- Keeps the two side plates of a walking robot's lower leg parallel. Up to four are used in a leg, 110 a year in all.
- The side plates are 4.76 mm thick with 3.2 mm holes. Their inner faces must stand 41.5 mm apart, the width of the knee servo between them.
- A foot plate, also 41.5 mm wide at its shoulders, is clamped between the same side plates.
- M3 screws 10 mm long come through the plates from both sides. In some places an M3 stud reaches 6.5 mm into the spacer.
- The foot plate's face passes 4.8 mm from the spacer's axis.
- A caught foot pulls sideways with 18 N, 142 mm below the knee.
- Every gram is swung with the leg.

Length is the one size that matters here. At 41.5 mm the spacer agrees with both the servo and the foot plate, so tightening the screws clamps the foot without bending the side plates.

I make it from 6.35 mm hexagon bar in aluminium 6061-T6: sawn, faced to length in the lathe, drilled and tapped. The flats let a spanner hold it while the second screw is driven. Across its corners it reaches 3.7 mm from the axis, so it clears the foot plate whichever way it turns.

Each end is threaded M3 for 9 mm. The screws use 5.2 mm of that and the studs 6.5 mm. The drill goes 11 mm deep to give the tap room, which leaves 19.5 mm solid in the middle. A 3.4 mm countersink starts the screw.

One weighs 1,300 mm³ × 2.7 = 3.5 g. In steel it would be 10.2 g.

The part in FreeCAD (millimetres):

```python
"""Shin spacer."""

import math

import FreeCAD as App
import Part
from FreeCAD import Vector

THREAD_PITCH = {2: 0.4, 2.5: 0.45, 3: 0.5}
HORN_Z = 20.75
SPACER_AF, SPACER_L = 6.35, 2 * HORN_Z
SPACER_THREAD, SPACER_DRILLED, SPACER_MOUTH = 9, 11, 3.4

corner_r = SPACER_AF / 2 / math.cos(math.pi / 6)
points = [
    Vector(corner_r * math.cos(i * math.pi / 3), corner_r * math.sin(i * math.pi / 3), 0)
    for i in range(6)
]
hexagon = Part.Face(Part.makePolygon(points + points[:1]))
spacer = hexagon.extrude(Vector(0, 0, SPACER_L))

for z, direction in ((SPACER_L, -1), (0, 1)):  # M3 in each end
    base, axis = Vector(0, 0, z), Vector(0, 0, direction)
    spacer = spacer.cut(Part.makeCylinder(3 / 2, SPACER_THREAD, base, axis))
    spacer = spacer.cut(Part.makeCone(SPACER_MOUTH / 2, 0, SPACER_MOUTH / 2, base, axis))
    spacer = spacer.cut(Part.makeCylinder((3 - THREAD_PITCH[3]) / 2, SPACER_DRILLED, base, axis))

result = spacer
Part.show(result)
```
